We need a carrier for the two bearings that fix a sensor table's shaft, 100 a year. Heights run outward from the face the shaft is bolted to.

- Aluminium drum: 26 mm bore up to 11 mm, then a ledge and a 38 mm bore. Four M2 holes in the ledge at 15.5 mm radius, at 45° to x.
- Two angular-contact bearings, 12 x 21 x 5 mm, back to back, starting at 3.5 and 9.5 mm. Their outer rings are 18.1 mm inside. A 14 mm spacer turns between the inner rings.
- Encoder reader: 37 mm across, flat on 14.5 mm, centred by a 24 mm bore 1 mm deep, three M2 screws at 16 mm radius, at 70°, 180° and 290°.

The motor pushes the shaft inward with 60 N; when the shaft is upright, the load can add 32 N. When it is level, 18 N acts sideways. The fitter squares the shaft by shifting your part 0.01 mm each way. Speed is 8 rpm. The fit must last from 5 to 40 °C.

Both bearings and the reader must share one centre line, so spigot and both seats are ground in one holding after turning, and the reader pilot, on the flange's other side, is then cut true to them. Stainless 303 stays closer to the bearings than aluminium would: over 20 K a 21 mm seat gains 0.002 mm on the ring, not 0.005 mm.

The seats are 21.005 mm, a push fit. Between them a rib 1 mm thick gives the outer rings a shoulder for the thrust. Its 19 mm bore touches only the outer rings and clears the turning spacer by 2.5 mm.

The 25.98 mm spigot has 0.02 mm of play in the drum, enough to shift the housing when the axis is squared. The flange is 37 mm across and 3.5 mm thick. Its four screw heads sink 2.3 mm, below the face, so the reader lies flat. Three tapped holes and a pilot of 23.98 x 0.8 mm hold the reader.

The part in FreeCAD (millimetres):

```python
"""Bearing housing."""

import math
import FreeCAD as App
import Part
from FreeCAD import Vector

EDGE = 0.3  # edge break and lead-in
CLEAR = {2: 2.2, 2.5: 2.7, 3: 3.4, 4: 4.5}
COUNTERBORE = {2: 4.2, 3: 6}
DRUM_FLOOR = 11
DRUM_SEAT = 26
HOUSING_SCREW_R = 15.5
HOUSING_GRIP = 1.2
PILOT_PLAY = 0.02  # on the diameters of the spigot and the reader pilot
BEARING_B = 5
BEARING_Z, RIB_T, RIB_D = 3.5, 1, 19
RIB_Z = BEARING_Z + BEARING_B
HOUSING_TOP = RIB_Z + RIB_T + BEARING_B
HOUSING_D = 37
PAIRED_SEAT = 21.005
READER_SCREW_R = 16
READER_SCREW_ANGLES = (70, 180, 290)
READER_PILOT_D, READER_PILOT_H = 24, 0.8


def polar(radius, angle):
    return radius * math.cos(math.radians(angle)), radius * math.sin(math.radians(angle))


def square(radius, start=45):
    """Four places on a bolt circle."""
    return [polar(radius, start + 90 * k) for k in range(4)]


READER_SCREWS = [polar(READER_SCREW_R, angle) for angle in READER_SCREW_ANGLES]


def half_section(*points):
    """A (radius, height) outline to revolve about z."""
    outline = [Vector(r, 0, z) for r, z in points]
    return Part.Face(Part.makePolygon(outline + outline[:1]))


def cartridge(top, *inside):
    """A steel insert for a drum: spigot, flange and the first bearing seat; inside runs from the top down to that seat."""
    spigot, seat = (DRUM_SEAT - PILOT_PLAY) / 2, inside[-1][0]
    section = half_section((seat, BEARING_Z + EDGE), (seat + EDGE, BEARING_Z), (spigot - EDGE, BEARING_Z), (spigot, BEARING_Z + EDGE), (spigot, DRUM_FLOOR),
                           (HOUSING_D / 2, DRUM_FLOOR), (HOUSING_D / 2, top - EDGE), (HOUSING_D / 2 - EDGE, top), *inside)
    body = section.revolve(Vector(0, 0, 0), Vector(0, 0, 1), 360)
    for x, y in square(HOUSING_SCREW_R):
        body = body.cut(Part.makeCylinder(CLEAR[2] / 2, top - DRUM_FLOOR, Vector(x, y, DRUM_FLOOR)))
        body = body.cut(Part.makeCylinder(COUNTERBORE[2] / 2, top - DRUM_FLOOR - HOUSING_GRIP, Vector(x, y, DRUM_FLOOR + HOUSING_GRIP)))
    return body


seat, pilot, tip = PAIRED_SEAT / 2, (READER_PILOT_D - PILOT_PLAY) / 2, HOUSING_TOP + READER_PILOT_H
housing = cartridge(HOUSING_TOP, (pilot, HOUSING_TOP), (pilot, tip - EDGE), (pilot - EDGE, tip), (seat + EDGE, tip), (seat, tip - EDGE),
                    (seat, RIB_Z + RIB_T), (RIB_D / 2, RIB_Z + RIB_T), (RIB_D / 2, RIB_Z), (seat, RIB_Z))
for x, y in READER_SCREWS:
    housing = housing.cut(Part.makeCylinder(2 / 2, HOUSING_TOP - DRUM_FLOOR, Vector(x, y, DRUM_FLOOR)))

result = housing
Part.show(result)
```
